Service staff must be able to lift a hose out of its guide ring on a robot arm without pulling it through. The ring is therefore split, and this removable half closes it.

- The fixed half ends in a flat plane through the ring's centre. It has a 112 mm bore that widens to 118 mm at both faces, is 154 mm across and 36 mm wide, and has two M6 threads, 14 mm deep, 132 mm apart.
- The hose, up to 78 mm thick, moves about inside and pulls outward on this half with up to 200 N.
- The screws are driven from outside, square to the split, with a hex key.
- Other hoses and cables hang close by, so there must be no sharp edges.
- It works in coolant spray and dust.
- Quantity: 1,500 a year.

A half ring that carries only 100 N at each screw could be a bent strap, but a strap has edges that cut hoses. A sand-cast arch in aluminium A356 can have its outer edges rounded to 3 mm. It is milled at the split, tumbled and painted.

The arch carries on the fixed half's shape: 112 bore, 154 outside, 36 wide, so no step is left at the joint. The bore widens from its middle to both faces, as the mould's draft requires, so the edges at the faces stand back from a hose that runs straight through. One that leans more than 9° rubs on them, and square edges would cut it, so they are rounded to 3 mm on the pattern. The fixed half's designer is asked for the same 3 mm on its bore's edges; without it, a square edge would stand 2.6 mm inside this one at the joint.

The screws stand in the middle of the 21 mm wall. Because the outside curves away, their heads need a seat, so a short flat is milled for each, 24 mm above the split. An M6 × 35 then reaches 11 mm into the other half. A shallow channel, 4 deep and about 14 wide, runs over the top; the wall under it is still 17 mm.

Tumbling takes off only a few tenths of a millimetre, too little for a square edge beside a hose. The core that forms the channel therefore flares at its mouth, and the channel's long edges are cast with a round of about 1 mm. The short edges of the screws' seats and of the channel's ends are rounded to 1 mm with a deburring cutter after milling; the model shows these square.

The model, in FreeCAD:

```python
"""Hose ring cap, drawn in its place on the fixed half: the split lies at z = 78, and the hose runs along y."""

import FreeCAD as App
import Part
from FreeCAD import Vector

DRAFT = 0.02  # a little over one degree
CLEAR = {6: 6.6}

HOOP_R, HOOP_BORE, HOOP_WIDTH, HOOP_HIGH, HOOP_SCREWS = 77, 112, 36, 78, 132


def spun(profile):
    """A profile (radius, y) revolved half a turn over the split, about the hose's axis."""
    points = [Vector(r, y, HOOP_HIGH) for r, y in profile]
    face = Part.Face(Part.makePolygon(points + points[:1]))
    return face.revolve(Vector(0, 0, HOOP_HIGH), Vector(0, -1, 0), 180)


def drafted_ends(z0, z1, reach):
    """Keeps what lies between z0 and z1, with draft on both end faces toward y = +-reach."""
    more = reach * DRAFT
    side = [(0, z0 - more), (reach, z0), (reach, z1), (0, z1 + more), (-reach, z1), (-reach, z0)]
    points = [Vector(-reach, y, z) for y, z in side]
    return Part.Face(Part.makePolygon(points + points[:1])).extrude(Vector(2 * reach, 0, 0))


def slot(length, width, x, z, high):
    """A slot along x, centred on x, from z upward."""
    r = width / 2
    a, b = x - length / 2 + r, x + length / 2 - r
    wire = Part.Wire([
        Part.LineSegment(Vector(a, -r, z), Vector(b, -r, z)).toShape(),
        Part.Arc(Vector(b, -r, z), Vector(b + r, 0, z), Vector(b, r, z)).toShape(),
        Part.LineSegment(Vector(b, r, z), Vector(a, r, z)).toShape(),
        Part.Arc(Vector(a, r, z), Vector(a - r, 0, z), Vector(a, -r, z)).toShape(),
    ])
    return Part.Face(wire).extrude(Vector(0, 0, high))


def hoop_cap_pattern():
    """Half a hose ring, drawn with draft from its middle."""
    half = HOOP_WIDTH / 2
    outer = HOOP_R - half * DRAFT
    inner = HOOP_BORE / 2 + 3 * half / (half + 1)
    piece = spun([(outer, -half), (HOOP_R, 0), (outer, half),
                  (inner, half), (HOOP_BORE / 2, 0), (inner, -half)])

    def rims(shape, radius):
        return [e for e in shape.Edges
                if isinstance(e.Curve, Part.Circle)
                and abs(e.Curve.Radius - radius) < 1e-4
                and abs(abs(e.CenterOfMass.y) - half) < 1e-4]

    piece = piece.makeFillet(3, rims(piece, outer))
    return piece.makeFillet(3, rims(piece, inner))  # a leaning hose rubs here


def hoop_cap_cores():
    """The channel that runs round the cap from screw to screw; the core flares at its mouth, to round the channel's edges."""
    band = spun([(HOOP_R - 4, -7), (HOOP_R - 1.2, -7.3), (HOOP_R - 0.4, -7.6), (HOOP_R + 0.3, -9.3), (HOOP_R + 18, -9), (HOOP_R + 19, 0),
                 (HOOP_R + 18, 9), (HOOP_R + 0.3, 9.3), (HOOP_R - 0.4, 7.6), (HOOP_R - 1.2, 7.3), (HOOP_R - 4, 7)])
    return band.common(drafted_ends(HOOP_HIGH + 28, 200, 100))


cap = hoop_cap_pattern().cut(hoop_cap_cores())
for side in (-1, 1):
    cap = cap.cut(slot(28, 12, side * (HOOP_SCREWS / 2 + 8), HOOP_HIGH + 24, 30))
    cap = cap.cut(Part.makeCylinder(CLEAR[6] / 2, 26, Vector(side * HOOP_SCREWS / 2, 0, HOOP_HIGH - 1)))
# a deburring cutter then rounds the edges of the seats and of the channel's ends to 1 mm, which is not drawn

result = cap
Part.show(result)
```
